Ballast for the two ends of the lower hull: 0.7 to 0.8 kg each, as low as it will go, and removable when the vehicle works in fresh water.

It mounts on a flat plate square to the hull's axis. Taking that axis as datum, the plate has two M5 threads 40 mm to either side and 72 mm below. Three things on the plate must stay free. A sonar 56 mm across sits on the axis. Two flood holes of 48 mm are centred 72 mm to either side at axis height. Screw heads of 8.5 mm sit on a 112 mm radius, the lower ones 97 mm out and 56 mm down. Foam begins 48 mm in front of the plate. The space is flooded with sea water. Twelve a year are needed.

The weight should sit low, so it fills the bottom of a circle. A 100 mm radius keeps it nearly 8 mm inside the screw heads. The straight top edge lies 32 mm below the axis, 4 mm under the sonar and 8 mm under the flood holes.

That segment has about 9,400 mm² of face. In 10 mm stainless plate it weighs 0.74 kg, inside the range asked. Lead would be smaller, but space isn't short here, and 316 needs no coating in sea water.

A laser cuts the outline, and two 5.5 mm holes for the M5 screws are drilled in a jig. The upper corners have a 5 mm radius. At 10 mm thick it uses a fifth of the depth before the foam, so a second one could be stacked with longer screws if trimming asks for it.

The part in FreeCAD (millimetres):

```python
"""Trim weight."""

import math
import FreeCAD as App
import Part
from FreeCAD import Vector

CLEAR = {2.5: 2.9, 3: 3.4, 4: 4.5, 5: 5.5, 6: 6.6, 8: 9}  # ISO 273 clearance holes
TRIM_SCREW = (40, -72)
TRIM_T = 10
TRIM_R = 100
TRIM_TOP = -32

TRIM_SCREWS = [(side * TRIM_SCREW[0], TRIM_SCREW[1]) for side in (1, -1)]
TRIM_BORES = [
    Part.makeCylinder(CLEAR[5] / 2, TRIM_T + 2, Vector(-1, y, z), Vector(1, 0, 0))
    for y, z in TRIM_SCREWS
]


def trim_outline():
    half = math.sqrt(TRIM_R**2 - TRIM_TOP**2)
    left = Vector(0, -half, TRIM_TOP)
    right = Vector(0, half, TRIM_TOP)
    arc = Part.Arc(left, Vector(0, 0, -TRIM_R), right)
    top = Part.LineSegment(right, left)
    return Part.Face(Part.Wire([arc.toShape(), top.toShape()]))


part = trim_outline().extrude(Vector(TRIM_T, 0, 0))
# the two corners where the flat top meets the round
corners = [e for e in part.Edges if abs(e.Length - TRIM_T) < 0.01]
part = part.makeFillet(5, corners)
part = part.cut(TRIM_BORES)

result = part
Part.show(result)
```
